Each wheel of a toy car has to be driven by its shaft, yet come off with one screw. The piece between them is wanted 400,000 times a year. Take the wheel's middle plane as zero and measure outward. The knurled 3 mm steel shaft ends at −4.5, and the axle's tube ends at −12.8. The wheel has a hexagonal socket, 7.1 across flats, from −9.5 to −3.5, then a round bore of 5.6 mm, and a screw seat whose inner face lies at +2.6. A 2.3 × 6 mm tapping screw comes in from outside, with its head at +4.0. Stall torque is 0.13 N·m, in both directions, and the wheel carries 1.5 N and knocks from falls. The piece stays on the shaft for good when the wheel is taken off.

Torque goes through the hexagon and the screw only holds the wheel on, so reversing can't loosen the drive. The coupler is moulded in acetal, which is tough enough for a press fit.

The hexagon is about 7 mm across flats and runs from −12.5 to −3.5. It fills the socket's whole 6 mm, and its back stays 0.3 mm clear of the axle's tube. A small bevel at its front leads the wheel on.

The shaft's bore is 2.92 mm and 8 mm deep, so the knurl bites along nearly all that length, with about 2 mm of plastic left under each flat.

In front, a 5.4 mm nose passes through the wheel's round bore and ends at +2.6, right against the screw seat. The screw therefore clamps the seat on the nose. It reaches 4.6 mm into a 1.8 mm pilot hole.

The model, in build123d:

```python
"""Coupler."""

import math
from build123d import *

def polar(radius, angle, centre=(0, 0)):
    return centre[0] + radius * math.cos(math.radians(angle)), centre[1] + radius * math.sin(math.radians(angle))


HIDDEN_DRAFT = math.tan(math.radians(0.7))
PILOT_D = 1.8
HUB_SEAT = 2.6
COUPLER_HEX = 7  # 7 mm wheel hexagon
COUPLER_NOSE_D, COUPLER_BACK, COUPLER_SHOULDER = 5.4, -12.5, -3.5
SHAFT_D = 3
COUPLER_GRIP = 8


def inset(outline, by):
    """An outline with its edges moved inward, all alike or each by its own amount."""
    count = len(outline)
    by = by if isinstance(by, (list, tuple)) else [by] * count
    edges = list(zip(outline, [*outline[1:], outline[0]]))
    turn = math.copysign(1, sum(a[0] * b[1] - b[0] * a[1] for a, b in edges))
    lines = []
    for (a, b), step in zip(edges, by):
        nx, ny = turn * (a[1] - b[1]) / math.dist(a, b), turn * (b[0] - a[0]) / math.dist(a, b)
        lines.append((nx, ny, nx * a[0] + ny * a[1] + step))
    return [((c * e - b * f) / (a * e - b * d), (a * f - c * d) / (a * e - b * d))
            for (a, b, c), (d, e, f) in zip([lines[-1], *lines[:-1]], lines)]


def faceted(*rings):
    """A loft with flat facets through rings of corners."""
    faces = [Face(Wire.make_polygon(ring)) for ring in (rings[0], rings[-1])]
    for low, high in zip(rings, rings[1:]):
        faces += [Face(Wire.make_polygon([low[k - 1], low[k], high[k], high[k - 1]])) for k in range(len(low))]
    return Solid(Shell(faces)).fix()


def pad(outline, *levels):
    """An outline extruded along z with bevels: each level is (z, inset)."""
    return faceted(*[[(x, y, z) for x, y in inset(outline, by)] for z, by in levels])


def hexagon(across_flats, turn=0):
    return [polar(across_flats / math.sqrt(3), turn + 60 * k) for k in range(6)]


def turned(*profile):
    """A profile of (radius, z) revolved about z."""
    return Solid.revolve(Face(Wire.make_polygon([(r, 0, z) for r, z in profile])), 360, Axis.Z)


def post(d, root, tip):
    """A boss or core pin, d across at its tip, with draft."""
    return turned((0, root), (d / 2 + abs(tip - root) * HIDDEN_DRAFT, root), (d / 2, tip), (0, tip))


def pilot(mouth, floor, d=PILOT_D):
    """The hole for a tapping screw, with its lead-in."""
    lead = mouth + math.copysign(0.3, floor - mouth)
    taper = abs(floor - mouth) * HIDDEN_DRAFT / 2
    return turned((0, mouth), (d / 2 + 0.3, mouth), (d / 2 + taper, lead), (d / 2 - taper, floor), (0, floor))


def shaft_bore(mouth, floor):
    """A press fit on the knurled wheel shaft."""
    lead = mouth + math.copysign(0.3, floor - mouth)
    return turned((0, mouth), (SHAFT_D / 2 + 0.25, mouth), (SHAFT_D / 2 - 0.04, lead), (SHAFT_D / 2 - 0.04, floor), (0, floor))


with BuildPart() as coupler:
    add(pad(hexagon(COUPLER_HEX), (COUPLER_BACK, -0.04), (COUPLER_SHOULDER - 0.3, 0.05), (COUPLER_SHOULDER, 0.3)))
    add(post(COUPLER_NOSE_D, COUPLER_SHOULDER, HUB_SEAT))
    add([shaft_bore(COUPLER_BACK, COUPLER_BACK + COUPLER_GRIP), pilot(HUB_SEAT, COUPLER_BACK + COUPLER_GRIP)], mode=Mode.SUBTRACT)

result = coupler.part
```
